- Clamps a syringe barrel in its holder from the front, tightened and released by finger at every barrel change, with no tool.
- The holder's front wall is aluminium, 4.4 mm thick, with an M4 thread through it. Its outer face is 4.8 mm from the barrel's surface.
- The barrel is polypropylene, 25.4 mm across, and must not be cut or scored.
- Nothing limits the room in front of the holder.
- Indoors, with adhesive on the fingers. One in each robot, 250 a year.

Finger use sets the head: 13 mm across and 7 mm thick, knurled, with 0.6 mm chamfers. I turn the whole screw from C360 brass bar, which cuts cleanly and runs well in an aluminium thread.

The M4 thread is 8 mm long. With the tip on the barrel, 4.8 mm of it reaches the holder's outer face, so 3.2 mm is left to follow a smaller barrel. A neck 3 mm across and 2 mm long gives the threading tool its run-out. It also keeps the head 5.2 mm off the holder, where fingertips can get behind it.

The tip is flat, 3 mm across, with a chamfer up to the thread. It presses on the plastic with a face instead of a point. Overall length is 17 mm.

CAD program (build123d, mm):

```python
"""Front thumbscrew."""

from build123d import *

FRONT_KNOB = dict(d=13, h=7, thread=8, neck=2)


def outline(*corners):
    """A face through corners (u, v) or (u, v, radius)."""
    with BuildSketch() as face:
        Polygon(*[c[:2] for c in corners], align=None)
        for u, v, radius in (c for c in corners if len(c) == 3):
            fillet(face.vertices().sort_by_distance((u, v, 0))[0], radius)
    return face.sketch


def turned(*corners):
    """Revolves corners (radius, z) about z."""
    revolve(Plane.XZ * outline(*corners), Axis.Z)


def thumbscrew(d, h, thread, neck):
    """M4, knurled. Origin: its tip."""
    under, r = thread + neck, d / 2
    with BuildPart() as screw:
        turned((0, 0), (1.5, 0), (2, 0.5), (2, thread), (1.5, thread), (1.5, under), (r - 0.6, under), (r, under + 0.6),
               (r, under + h - 0.6), (r - 0.6, under + h), (0, under + h))
    return screw.part


result = thumbscrew(**FRONT_KNOB)
```
